A levelling rod on a robot arm is a steel tube, 25 mm outside and 17 mm inside, with a threaded end piece that joins it to an eye. Design that end piece for the right-hand end. From its free tip: the eye's M24 × 1.5 thread covers the first 24 mm, a 12 mm lock nut follows, and the rod must adjust by 4 mm each way. The tube's end face stands at 60 mm, and the joint there is permanent. In a crash the rod carries 7.1 kN, pulling or pushing; in daily work it is a few hundred newtons. It will be painted, and it works in a wet hall. Quantity: 600 a year.

It has to be welded to the tube, so I use S355, which welds without preheating at this size, and turn it from bar.

The thread is 40 mm long: 24 in the eye, 12 under the nut and 4 to adjust. A 3 mm relief of 21.7 mm diameter lets the threading tool run out. This is the smallest section that carries the load, and 7.1 kN puts 19 MPa on it.

At the other end a 16.6 mm spigot, 14 mm long, slides into the tube and lines the two up for the weld. Before it comes a 5 mm neck of the tube's own 25 mm, so the weld joins equal diameters.

Between neck and thread I leave a collar, 35 mm across and 12 mm long. Spigot and collar are turned first; the chuck then grips the collar while the thread is cut.

The part in build123d (millimetres):

```python
"""Rod nipple."""

import math
from build123d import *

ROD_D = 25
ROD_THREAD = 24
ROD_THREAD_L = 40
ROD_RELIEF = (21.7, 3)
NIPPLE_L, NIPPLE_SPIGOT = 60, (16.6, 14)  # threaded ends, welded into the rods' tubes
NIPPLE_COLLAR = (35, 12)


def rounded_polygon(points):
    """A closed outline through points (x, y), or (x, y, r) for a rounded corner."""
    stops = []
    for before, here, after in zip(points[-1:] + points[:-1], points, points[1:] + points[:1]):
        corner = Vector(here[:2])
        if len(here) == 2:
            stops.append((corner, corner, None))
            continue
        back, on = (Vector(before[:2]) - corner).normalized(), (Vector(after[:2]) - corner).normalized()
        half = math.acos(back.dot(on)) / 2
        a, b = corner + back * (here[2] / math.tan(half)), corner + on * (here[2] / math.tan(half))
        stops.append((a, b, Edge.make_three_point_arc(a, corner + (back + on).normalized() * (here[2] / math.sin(half) - here[2]), b)))
    return Wire([edge for (_, b, bend), (a, _, _) in zip(stops, stops[1:] + stops[:1]) for edge in (bend, Edge.make_line(b, a)) if edge])


def spun(profile, plane=Plane.XY):
    """A profile of (r, z) turned about the plane's z."""
    return plane * Solid.revolve(Plane.XZ * Face(rounded_polygon(profile)), 360, Axis.Z)


def broken(points, c=0.5):
    """A profile of (r, z) in which each point (r, z, True) is chamfered."""
    out = []
    for before, here, after in zip(points[-1:] + points[:-1], points, points[1:] + points[:1]):
        corner = Vector(here[:2])
        out += [tuple(corner + (Vector(to[:2]) - corner).normalized() * c)[:2] for to in (before, after)] if len(here) == 3 else [here]
    return out


r, thread, relief, spigot = ROD_D / 2, ROD_THREAD / 2, ROD_RELIEF[0] / 2, NIPPLE_SPIGOT[0] / 2
collar, end = ROD_THREAD_L + ROD_RELIEF[1], NIPPLE_L + NIPPLE_SPIGOT[1]
rim, neck = NIPPLE_COLLAR[0] / 2, collar + NIPPLE_COLLAR[1]
threaded = [(0, 0), (thread, 0, True), (thread, ROD_THREAD_L), (relief, ROD_THREAD_L), (relief, collar)]
with BuildPart() as part:
    add(spun(broken([*threaded, (rim, collar), (rim, neck, True), (r, neck), (r, NIPPLE_L), (spigot, NIPPLE_L), (spigot, end, True), (0, end)], 1)))

result = part.part
```
